This disc senses the outlet pressure of a gas regulator and parts clean gas from the dry spring side. Heights are in mm from the land it rests on.
- Land: 43.4 to 46.5 wide, inside a 46.5 lip. A bead from 44 to 44.5 clamps the rim with 15 kN; the joint must hold helium.
- Above: a plate with a 26 wide flat presses the middle; the bonnet's roof is 1.3 clear of the flat rim.
- Below: a 0.8 pin, rounded by 0.1, starts 0.2 down and pushes back with 76 N. A 10.5 wide hub stops the middle 0.65 down.
- The middle moves from 0.65 down to 0.2 up, and should use little of the spring's force.
- Up to 8 bar below, air above; vacuum below during purges.
- High-purity gas, no rubber; -20 to 65 °C; 4,000 a year.

A flat foil would have to stretch to move 0.65 mm, so this one has a wave to unfold. It is blanked from full-hard 316L strip, 0.1 thick with a yield of 1000 MPa, and the wave is stretched in a die. Electropolishing finishes it for the gas.

The hardness is needed at the centre too: 76 N on the pin's 0.6 mm flat is about 270 MPa.

One wave fills the whole free ring from the 26 mm pad to the 44 mm clamp. It arches upward by 0.87, under the roof at 1.3, and carries the gas in tension: 0.8 MPa × 11.5 mm radius / 0.1 mm = 92 MPa. Bending at full stroke adds several times that, and its life is to be tested.

The middle and rim stay flat, for the plate and the clamp. At 46.3 the disc drops into the lip with 0.1 to spare all round.

CAD program (CadQuery, mm):

```python
"""Diaphragm."""

from math import cos, radians, sin
import cadquery as cq

FOIL = 0.1
FOIL_D = 46.3
FREE_D = 44
PAD_D = 26
WAVE_FOOT_R, WAVE_ANGLE = 0.5, 22  # one wave arches from the pad to the clamp, and carries the gas in tension; 120 N/mm, 260 at 7 bar
WAVE_R = (FREE_D - PAD_D) / 4 / sin(radians(WAVE_ANGLE)) - WAVE_FOOT_R


def foil_line(z):
    """The wave's points on the diaphragm's underside (z = 0) or top (z = FOIL), from the pad outward."""
    foot_r = WAVE_FOOT_R - (z - FOIL / 2)
    middle = (PAD_D + FREE_D) / 4
    crest = z + (WAVE_FOOT_R + WAVE_R) * (1 - cos(radians(WAVE_ANGLE)))
    rise = [
        (PAD_D / 2 + foot_r * sin(radians(a)), z + foot_r * (1 - cos(radians(a))))
        for a in (0, WAVE_ANGLE / 2, WAVE_ANGLE)
    ]
    fall = [(2 * middle - x, y) for x, y in reversed(rise)]
    return rise + [(middle, crest)] + fall


under, over = foil_line(0), foil_line(FOIL)[::-1]
diaphragm = (
    cq.Workplane("XZ")
    .moveTo(0, 0)
    .lineTo(*under[0])
    .threePointArc(under[1], under[2])
    .threePointArc(under[3], under[4])
    .threePointArc(under[5], under[6])
    .lineTo(FOIL_D / 2, 0)
    .lineTo(FOIL_D / 2, FOIL)
    .lineTo(*over[0])
    .threePointArc(over[1], over[2])
    .threePointArc(over[3], over[4])
    .threePointArc(over[5], over[6])
    .lineTo(0, FOIL)
    .close()
    .revolve(360, (0, 0), (0, 1))
)

result = diaphragm
```
